This is the horizontal member that joins two legs of a robot stand. There are twelve in each stand, on three levels, so 3,600 a year, and I'd like one part to fit every position.

The legs are 80 mm square and stand 340 mm apart, face to face. Their faces have 8.2 mm slots on a 40 mm pitch behind 4.5 mm lips. M8 × 25 screws come out of those slots into the rail's ends, 20 mm either side of its centreline. Depending on the position, the pair is 20 mm above or 20 mm below the rail's centre.

The top four also hold the stand's top plate, with M6 T-nuts for 8 mm slots at the middle and 140 mm either side, 20 mm off the centreline. The arm's tilting can put about 2.4 kN on one rail. Users clamp trays here too.

One part for twelve places means both ends must accept either screw height. An 80 × 80 slotted profile has four core holes on a 40 mm square, exactly where the upper and lower pairs fall. I tap all four M8 at both ends, although each joint uses only two. The rail can then go in any way round.

The threads are 23 mm deep. An M8 × 25 screw loses 4.5 mm in the leg's lip and reaches 20.5 mm into the rail, so it never bottoms.

The top plate's T-nuts go into the upper face's slot, 20 mm off centre, and the other slots stay free for trays. No cross holes are needed.

The stock is 6063-T6, sawn to 340 mm. Its ends bear directly on the legs, so their outline is broken on the mill to keep burrs out of the joint. The model shows these edges sharp, so the drawing must ask for the break, 0.4 mm wide. Anodising finishes it.

The model, in CadQuery:

```python
"""Rail."""

import math
import cadquery as cq

STAND_W = 500
PROFILE = 80
TAP_D, TAP_DRILL, TAP_DEPTH = 8, 6.8, 23

SLOT_PITCH, SLOT_W, SLOT_LIP, SLOT_INSIDE, SLOT_DEPTH, PROFILE_R = 40, 8.2, 4.5, 20, 12.25, 3  # series 40, slot 8
RAIL_L = STAND_W - 2 * PROFILE


def quarters(points):
    """The points of one side, repeated around the four sides."""
    outline = []
    for _ in range(4):
        outline += points
        points = [(-b, a) for a, b in points]
    return outline


def profile_outlines():
    """The 80 x 80 profile, with eight slots: its outline, and its middle void."""
    face = PROFILE / 2
    slot = [
        (face, SLOT_W / 2),
        (face - SLOT_LIP, SLOT_W / 2),
        (face - SLOT_LIP, SLOT_INSIDE / 2),
        (face - SLOT_LIP - 2.5, SLOT_INSIDE / 2),
        (face - SLOT_DEPTH, 4.75),
    ]
    slots = [
        (a, side * SLOT_PITCH / 2 + flank * b)
        for side in (-1, 1)
        for flank in (-1, 1)
        for a, b in slot[::-flank]
    ]
    corner = [
        (
            face - PROFILE_R * (1 - math.cos(math.radians(a))),
            face - PROFILE_R * (1 - math.sin(math.radians(a))),
        )
        for a in (0, 22.5, 45, 67.5, 90)
    ]
    middle = [(25.5, -13.5), (32, -7), (face - 3, -7), (face - 3, 7), (32, 7), (25.5, 13.5), (13.5, 13.5)]
    return quarters(slots + corner), quarters(middle)


outline, middle = profile_outlines()

rail = (
    cq.Workplane("YZ")
    .polyline(outline).close()
    .polyline(middle).close()
    .rarray(70, 70, 2, 2).rect(4, 4)
    .rarray(SLOT_PITCH, SLOT_PITCH, 2, 2).circle(TAP_DRILL / 2)
    .extrude(RAIL_L / 2, both=True)
)

# tapped cores at both ends
for end in (1, -1):
    taps = (
        cq.Workplane("YZ", origin=(end * RAIL_L / 2, 0, 0))
        .rarray(SLOT_PITCH, SLOT_PITCH, 2, 2)
        .circle(TAP_D / 2)
        .extrude(-end * TAP_DEPTH)
    )
    rail = rail.cut(taps)

result = rail
```
